This casing surrounds the impeller of a slurry pump on an underwater crawler. Lengths count forward along the pump's axis, on which the vanes reach from -34 to 24. The vanes measure 180 mm over their tips, and stones of 40 must pass all round. A back plate with a 195.6 spigot, 14 long and carrying an O-ring for a 196 bore, closes the rear at -56, with six M8 bolts on a 220 circle. A wear plate, 195 × 6 with an 86 eye, sits against a face at 31, with three M6 screws on a 150 circle. The suction flange, 170 in diameter, bolts to a face at 44 with four M8 on a 150 circle. The discharge flange sits 178 above the axis with four M10 at 120 × 72. Pressure is 2.4 bar, and a snagged hose pulls with 2.4 kN, 520 above the axis. Sand wears everything. 60 a year.

Stones decide the shape. A round chamber of 132 radius leaves 42 outside the vanes everywhere, where a spiral would narrow to a tongue. It is 58 wide, and a neck of 74 × 58 leads up to the discharge.

Such a hollow body is cast: grey iron in sand, with one core for chamber and neck, and 1.5 degrees of draft outside. The walls are about 8 mm, mostly for wear, since 2.4 bar on a radius of 132 stresses the round rim with only 4 MPa. The flat front bends: as a clamped disc 8 thick it would see 0.75 × 0.24 × 132² / 8² = 49 MPa, a quarter of the 200 MPa at which common grey iron breaks. The snagged hose loads the neck. At the neck's root it gives 2.4 × 0.39 = 0.93 kN m, or about 18 MPa, which grey iron bears.

The front wall is 13 thick between the wear plate and the suction face, so both sets of threads fit. The rear opens to the full 196 bore, through which the wear plate goes in, and a 30 degree lead-in saves the O-ring. Four lugs with 6.6 holes hold the round casting on the mill while its faces and bores are cut.

The model, in CadQuery:

```python
"""Volute: z runs forward along the pump's axis from the chamber's middle, and y is up."""

import math
import cadquery as cq

PITCH = {3: 0.5, 4: 0.7, 5: 0.8, 6: 1.0, 8: 1.25, 10: 1.5, 12: 1.75, 16: 2.0, 20: 2.5}  # ISO metric coarse
CLEAR = {3: 3.4, 4: 4.5, 5: 5.5, 6: 6.6, 8: 9, 10: 11, 12: 13.5, 16: 17}


def sin(a): return math.sin(math.radians(a))


def cos(a): return math.cos(math.radians(a))


def tan(a): return math.tan(math.radians(a))


def polar(centre, r, a): return (centre[0] + r * cos(a), centre[1] + r * sin(a))


def circle_of(d, count, start=0): return [polar((0, 0), d / 2, start + 360 * k / count) for k in range(count)]


def grid(xs, ys): return [(x, y) for x in xs for y in ys]


def pair(v): return (-v, v)


SCREEN_WAY = 40
VANE_R = 90
VOLUTE_WALL = 8
VOLUTE_W = 58
VOLUTE_R = VANE_R + SCREEN_WAY + 2  # a concentric casing: stones of 40 pass the vanes' tips all round
VOLUTE_LUGS, VOLUTE_LUG = [polar((0, 0), 150, a) for a in (60, 120, 210, 330)], (24, 10)  # the casting is screwed down by these to be machined: their width and thickness
NECK_W, NECK_TOP, NECK_FLANGE, NECK_BOLTS = 74, 178, (150, 112, 16), grid(pair(60), pair(36))
BACK_FACE = -56
BACK_D = 244
BACK_BORE = 196
BACK_BOLTS = circle_of(220, 6)
LEAD_IN = 1.5
LEAD_IN_ANGLE = 30
WEAR_FACE = 31
WEAR_SCREWS = circle_of(150, 3, 90)
FRONT_FACE = 44
FRONT_D = 176
SUCTION_BORE = 86
SPOOL_BOLTS = circle_of(150, 4, 45)
VOLUTE_THREAD = (8, 15)


def turned(points):
    """A round piece about z from half its section, given as (diameter, z)."""
    return (
        cq.Workplane("XZ")
        .polyline([(d / 2, z) for d, z in points])
        .close()
        .revolve(360, (0, 0, 0), (0, 1, 0))
    )


def level(z):
    return cq.Workplane("XY", origin=(0, 0, z))


def tap_drill(d):
    return round(d - PITCH[d] + 0.01, 1)


def tap(d, depth):
    """A blind thread up from z = 0, drilled three pitches deeper."""
    core, floor = tap_drill(d), depth + 3 * PITCH[d]
    return turned([(0, 0), (d, 0), (d, depth), (core, depth), (core, floor), (0, floor + core / 2 / tan(59))])


def chamber(plane, grow, top):
    """The outline of the volute's chamber with its neck; grow gives the outside."""
    r, x, blend = VOLUTE_R + grow, NECK_W / 2 + grow, 24 - grow
    # the blend's centre, and where it meets the round chamber
    cx = x + blend
    cy = math.sqrt((r + blend) ** 2 - cx ** 2)
    px, py = cx * r / (r + blend), cy * r / (r + blend)
    return (
        plane.moveTo(x, top)
        .lineTo(-x, top)
        .lineTo(-x, cy)
        .tangentArcPoint((-px, py), relative=False)
        .threePointArc((0, -r), (px, py))
        .tangentArcPoint((x, cy), relative=False)
        .close()
    )


DRAFT = 1.5


def volute_outside():
    """The casting before its core goes in."""
    wide, deep, thick = NECK_FLANGE
    wall = VOLUTE_W / 2 + VOLUTE_WALL
    half = chamber(level(0), VOLUTE_WALL + 1, NECK_TOP - 4).extrude(wall, taper=DRAFT)
    flange = (
        cq.Workplane("XY")
        .polyline([(-wide / 2, NECK_TOP - thick), (wide / 2, NECK_TOP - thick), (wide / 2, NECK_TOP + 4), (-wide / 2, NECK_TOP + 4)])
        .close()
        .extrude(deep / 2, taper=DRAFT)
    )
    half = half.union(flange)
    for x, y in VOLUTE_LUGS:
        lug = (
            cq.Workplane("XY")
            .pushPoints([(x * 0.9, y * 0.9)])
            .slot2D(0.2 * math.hypot(x, y) + VOLUTE_LUG[0], VOLUTE_LUG[0], math.degrees(math.atan2(y, x)))
            .extrude(VOLUTE_LUG[1] / 2, taper=DRAFT)
        )
        half = half.union(lug)
    hubs = turned([
        (0, BACK_FACE),
        (BACK_D + 3 + 2 * BACK_FACE * tan(DRAFT), BACK_FACE),
        (BACK_D + 3, 0),
        (BACK_D, wall - 4),
        (FRONT_D + 16, wall - 1),
        (FRONT_D, FRONT_FACE),
        (0, FRONT_FACE),
    ])
    return half.mirror("XY", union=True).union(hubs)


def volute_core():
    core = (
        chamber(level(-VOLUTE_W / 2), 0, NECK_TOP + 5)
        .extrude(VOLUTE_W)
        .faces("|Z")
        .edges("not >Y")
        .fillet(5)
    )
    bores = turned([
        (0, BACK_FACE),
        (BACK_BORE, BACK_FACE),
        (BACK_BORE, 0),
        (SUCTION_BORE, 0),
        (SUCTION_BORE, FRONT_FACE),
        (0, FRONT_FACE),
    ])
    return core.union(bores)


NECK = cq.Plane(origin=(0, NECK_TOP, 0), xDir=(1, 0, 0), normal=(0, 1, 0))

lead_in_top = BACK_FACE + LEAD_IN / tan(LEAD_IN_ANGLE)

part = (
    volute_outside()
    .cut(volute_core())
    .cut(cq.Workplane(NECK).box(400, 400, 20, centered=(True, True, False)))
    .cut(level(0).circle(BACK_BORE / 2).extrude(WEAR_FACE))
    .cut(turned([(0, BACK_FACE), (BACK_BORE + 2 * LEAD_IN, BACK_FACE), (BACK_BORE, lead_in_top), (0, lead_in_top)]))  # leads the O-ring in
)

thread = tap(*VOLUTE_THREAD)
for x, y in BACK_BOLTS:
    part = part.cut(thread.translate((x, y, BACK_FACE)))

part = (
    part.copyWorkplane(level(FRONT_FACE))
    .pushPoints(WEAR_SCREWS)
    .hole(6, FRONT_FACE - WEAR_FACE)
    .copyWorkplane(level(FRONT_FACE))
    .pushPoints(SPOOL_BOLTS)
    .hole(8, FRONT_FACE - WEAR_FACE)
    .copyWorkplane(cq.Workplane(NECK))
    .pushPoints(NECK_BOLTS)
    .hole(10, NECK_FLANGE[2] + 1)
    .copyWorkplane(level(VOLUTE_LUG[1] / 2))
    .pushPoints(VOLUTE_LUGS)
    .hole(CLEAR[6], VOLUTE_LUG[1])
)

result = part
```
